We need the back of a control cabinet, 300 a year. It closes the cabinet, lets the cooling air out and carries three sockets. It comes off for service.

Origin: the cabinet's middle at floor level, x to the right as seen from the front, z up. The wall covers x = -290 to 290 and z = 220 to 1025, flush with the cabinet's sides.

- The frame behind it has M5 threads at x = ±273, z = 300, 600 and 940, and at x = -240, 0 and 240, z = 1008.
- A 120 mm square fan sits inside at x = -170, z = 860, with M4 threads on a 105 mm square. A 12 mm test finger must not reach it.
- Three panel sockets with M16 threads sit at x = 110, 160 and 210, z = 860.
- The wall's earth lead ends inside at x = -130, z = 965, on an M5 weld stud with a 12 mm flange.

The only loads are the fan, the sockets and the pull of plugs. The hall is dry and dusty with carton fibre.

The frame holds the sheet along both sides and the top, so the wall needs no folds. A flat 2 mm blank of DC01, laser cut and powder coated, is stiff enough for a small fan and a few plugs.

Nine 5.5 mm holes meet the frame's threads and four 4.5 mm holes the fan's. The sockets get 16.3 mm holes. The earth stud needs none: it is bought, and welded to the inner face before coating, with its flange masked so that the lug meets bare metal.

The air outlet is cut straight into the sheet, which saves a separate grille. Thirteen slots of 90 x 4 mm at a 7 mm pitch leave 3 mm bars between them, and give about 4650 mm² of opening in front of the fan. Their corners have a 1.5 mm radius.

The slots are only 4 mm high to keep the test finger off the fan, which is screwed flat against the sheet. ISO 13857 asks for 2 mm of distance at a slot of this height, and the sheet's thickness gives just that. At a slot of 8 mm it asks for 20 mm, so the sheet would fall 18 mm short: the finger's tip tapers, and would pass it and touch the fan.

The part in build123d (millimetres):

```python
"""Rear wall. With slots for the fan and holes for the field sockets. It lies on its outer face: y is the height above the floor, and z runs into the cabinet."""

import math
from build123d import *

CLEAR = {2: 2.4, 3: 3.4, 4: 4.5, 5: 5.5, 6: 6.6, 8: 9, 10: 11, 12: 13.5, 16: 17.5}
SHEET = 2
DECK_Z = 220
CAB_W = 580
CAB_Z = 1025
TUBE = 30
FRAME_X, FRAME_TOP = CAB_W / 2 - SHEET - TUBE / 2, CAB_Z - SHEET
REAR_SCREWS = (300, 600, 940)
CROSS_SCREWS = (-240, 0, 240)
FAN_AT, VENT_SLOTS = (-170, 860), (100, 4, 7, 13)  # a fingertip would reach the fan through higher slots
FIELD_SOCKETS = {"left guard": ("Guard socket", (110, 860)), "right guard": ("Guard socket", (160, 860)), "conveyor": ("Conveyor socket", (210, 860))}  # in the rear wall


def outline(points, plane=Plane.XY):
    """A face through points; a point in a list of its own is the middle of an arc."""
    with BuildSketch(plane) as sketch:
        with BuildLine():
            ring = [*points, points[0]]
            for k, point in enumerate(ring[:-1]):
                if isinstance(point, list):
                    ThreePointArc(ring[k - 1], point[0], ring[k + 1])
                elif not isinstance(ring[k + 1], list):
                    Line(point, ring[k + 1])
        make_face()
    return sketch.sketch


def both(points):
    return [(way * x, y) for x, y in points for way in (-1, 1)]


def corners(x, y, w, h):
    return [(x + a * w / 2, y + b * h / 2) for a in (-1, 1) for b in (-1, 1)]


def flat_plate(points, t, holes=(), windows=(), rounds=()):
    """A cut plate: holes are (diameter, places), windows (x, y, width, height, corner radius), rounds (radius, corners)."""
    with BuildPart() as plate:
        with BuildSketch() as blank:
            add(outline(points))
            for r, spots in rounds:
                fillet([v for v in blank.vertices() if any(math.dist((v.X, v.Y), spot) < 0.01 for spot in spots)], r)
            for d, spots in holes:
                with Locations(*spots):
                    Circle(d / 2, mode=Mode.SUBTRACT)
            for x, y, w, h, r in windows:
                with Locations((x, y)):
                    RectangleRounded(w, h, r, mode=Mode.SUBTRACT)
        extrude(amount=t)
    return plate.part


def oblong(x0, x1, y0, y1):
    return [(x0, y0), (x1, y0), (x1, y1), (x0, y1)]


def rear_screws():
    return both([(FRAME_X, z) for z in REAR_SCREWS]) + [(x, FRAME_TOP - TUBE / 2) for x in CROSS_SCREWS]


w, h, pitch, count = VENT_SLOTS
slots = [(FAN_AT[0], FAN_AT[1] + (k - count // 2) * pitch, w - 10, h, 1.5) for k in range(count)]
holes = [(CLEAR[5], rear_screws()), (CLEAR[4], corners(*FAN_AT, 105, 105)), (16.3, [at for _, at in FIELD_SOCKETS.values()])]

result = flat_plate(oblong(-CAB_W / 2, CAB_W / 2, DECK_Z, CAB_Z), SHEET, holes, slots)
```
